This pulley drives the belt along the fixed rail of a small board conveyor. Twelve are made a year, for use in a dry workshop.

- It sits on a stainless hexagon shaft, 10 across flats, which leaves the rail's plate at right angles. The plate's inner face is the datum.
- It must not rub on the plate, or on the bearing that lies flush in it.
- The belt is flat, 6 wide and 1.5 thick. It runs from 1.5 to 7.5 off the plate, and its two runs reach the pulley with their inner faces 30 apart.
- Neighbouring idlers leave a radius of 27, and a second pulley leaves a depth of 30.
- The pulley keeps its place along the shaft, but must come loose with a hand tool when it is replaced.
- Torque is 1.2 N m at most, at about 130 rpm.

Nothing slides here in use, so aluminium does: it is light, quick to turn, and nickel plating protects it. At 1.2 N m the belt pulls with about 76 N, which is little for a hexagon bore 18.7 long.

The belt's runs fix the seat at 30 in diameter. I make it 6.4 wide, 0.2 more than the belt on each side, between flanges of 34 that keep the belt on. The whole pulley starts 0.3 off the plate, so it clears both plate and bearing.

A hub of 22 carries on to 19 off the plate, and there a single M4 set screw goes in, 14 from the datum and so clear of the belt. It bears on a flat of the shaft. The wall there is about 5.9 thick, some eight turns of thread. The screw only has to stop the pulley wandering; the hexagon takes the torque.

All the round shapes are turned from bar. The bore is then broached to 10.1 across flats, an easy fit on the shaft.

The model, in FreeCAD:

```python
"""Front pulley."""

import math

import FreeCAD as App
import Part
from FreeCAD import Vector

Y = Vector(0, 1, 0)
Z = Vector(0, 0, 1)


def about(middle, width):
    return middle - width / 2, middle + width / 2


GRUB_D = 4
BELT_W = 6
BELT_OFF = 1.5
PULLEY_D = 30
HEXAGON = 10
HEXAGON_PLAY = 0.1
PULLEY_FLANGE_D, PULLEY_GAP, PULLEY_W, PULLEY_HUB_D, PULLEY_L, PULLEY_SCREW_Z = 34, 0.3, 9, 22, 19, 14
BELT_SEAT = about(BELT_OFF + BELT_W / 2, BELT_W + 0.4)


def outline(points):
    return Part.Face(Part.makePolygon([*points, points[0]]))


def hexagon(flats, z=0):
    radius = flats / 2 / math.cos(math.pi / 6)
    angles = [math.radians(60 * i) for i in range(6)]
    return outline([Vector(radius * math.cos(a), radius * math.sin(a), z) for a in angles])


def pulley_rim():
    """Radius and height of a drive pulley's flanges, belt seat and hub, from the track plate's inner face."""
    flange, seat, hub = PULLEY_FLANGE_D / 2, PULLEY_D / 2, PULLEY_HUB_D / 2
    low, high = BELT_SEAT
    return [(flange, PULLEY_GAP), (flange, low), (seat, low), (seat, high), (flange, high), (flange, PULLEY_W), (hub, PULLEY_W), (hub, PULLEY_L), (0, PULLEY_L)]


profile = outline([Vector(r, 0, z) for r, z in [(0, PULLEY_GAP), *pulley_rim()]])
pulley = profile.revolve(Vector(0, 0, 0), Z, 360)
pulley = pulley.cut(hexagon(HEXAGON + HEXAGON_PLAY).extrude(Z * PULLEY_L))
pulley = pulley.cut(Part.makeCylinder(GRUB_D / 2, PULLEY_HUB_D, Z * PULLEY_SCREW_Z, Y))

result = pulley
Part.show(result)
```
